Each of a drone's four folding arms clicks into place by a sprung ball. Design the holder that guides ball and spring. Distances are from the arm's hinge axis, along the ball's line.

- The arm's root is a cylinder of 5.4 radius, which turns past the holder.
- Steel ball, 4 mm: centred at 6.85 when it rests in its groove, and pushed back by 0.65 at most.
- Coil spring of 0.5 wire, 3.8 across, 11.4 long when free and 7.4 long when fitted, pushing with 10 N.
- The hull grips the holder in a fork with two cheeks, from 6.9 to 9.1, with a slot 6.5 wide. The recess ahead of the fork is 8.2 across.
- Other parts begin at 19.
- Ball, spring and holder must reach the line as one unit that can't fall apart.
- Thousands of clicks, without grease. 200,000 a year.

The ball slides in and out at every fold, and something must be closed over it after loading. Acetal suits both: it runs dry against steel and is tough enough to be staked. At 200,000 a year it is moulded.

The part is a cup with a 4.3 mm bore and a 6.5 mm body that the fork grips. The spring's 10 N pushes it away from the arm, so a flange, 7.8 across and 1.2 thick, bears on the fork's near face. That puts the mouth at 5.7, which leaves 0.3 mm to the turning root.

The floor lies 9.85 mm behind the mouth, 6.7 behind the back of the ball in its groove. The spring's end coil slips about 0.7 mm over the ball, which makes up the fitted 7.4 and gives the 10 N. With the floor a full 7.4 behind the ball, the spring would be 8.1 long and push with only 8.2 N. With a 1 mm floor the cup ends at 16.55.

A collar round the mouth is moulded open. Once spring and ball are in, it is staked to 3.7 mm, less than the ball, which can then stand out by about 1.1 mm but not escape. In use it needs 0.85.

A lip moulded at 3.7 would be 0.3 mm too narrow to let the ball in, so the model shows the sleeve as it is moulded, with the collar open. The bore runs straight out at 4.3, and the collar round it, 5.3 across, stands 0.25 proud of the flange. That holds the 1.8 mm³ that the lip takes, and staking brings it flush.

The model, in FreeCAD:

```python
"""Detent sleeve, as moulded. Its open collar is staked over the ball, once spring and ball are in.

z = 0 is the flange's face and the staked mouth, 5.7 from the arm's hinge axis, and z points away from the arm.
"""

import FreeCAD as App
import Part
from FreeCAD import Vector

WALL = 1.2
GAP = 0.1
BALL_D, NOTCH_DEPTH = 4, 0.55
SPRING_FITTED = 7.4
SPRING_SLIP = 0.7  # the spring's end coil slips this far over the ball
SLEEVE_D = 6.5
SLEEVE_BORE = 4.3
SLEEVE_FLANGE = 7.8
SLEEVE_FACE = 5.7
SADDLE_T = 2.2
SLEEVE_COLLAR, SLEEVE_COLLAR_H = 5.3, 0.25  # staked flush, it makes a lip of 3.7, 0.15 thick at its edge
SLEEVE_LIP_L = 0.8  # the staked lip tapers out to the bore at this depth
SLEEVE_FLOOR = 1
ROOT_R = 5.5
BARREL_R = ROOT_R - GAP  # at the height of the detent ball
BALL_X = BARREL_R - NOTCH_DEPTH + BALL_D / 2
SPRING_SEAT = BALL_X + BALL_D / 2 - SPRING_SLIP + SPRING_FITTED


mouth = [(SLEEVE_BORE / 2, -SLEEVE_COLLAR_H), (SLEEVE_COLLAR / 2, -SLEEVE_COLLAR_H), (SLEEVE_COLLAR / 2, 0)]

r, bore, floor = SLEEVE_D / 2, SLEEVE_BORE / 2, SPRING_SEAT - SLEEVE_FACE
top = floor + SLEEVE_FLOOR
corners = [*mouth, (SLEEVE_FLANGE / 2, 0), (SLEEVE_FLANGE / 2, WALL), (r, WALL), (r, WALL + SADDLE_T), (r - 0.08, top), (0, top),
           (0, floor), (bore - 0.1, floor), (bore, SLEEVE_LIP_L)]
points = [Vector(x, 0, z) for x, z in corners]
profile = Part.Face(Part.makePolygon(points + points[:1]))
sleeve = profile.revolve(Vector(0, 0, 0), Vector(0, 0, 1), 360)

# the rim of the closed end
rim = [e for e in sleeve.Edges if isinstance(e.Curve, Part.Circle) and abs(e.CenterOfMass.z - top) < 1e-4]
result = sleeve.makeFillet(0.4, rim)
Part.show(result)
```
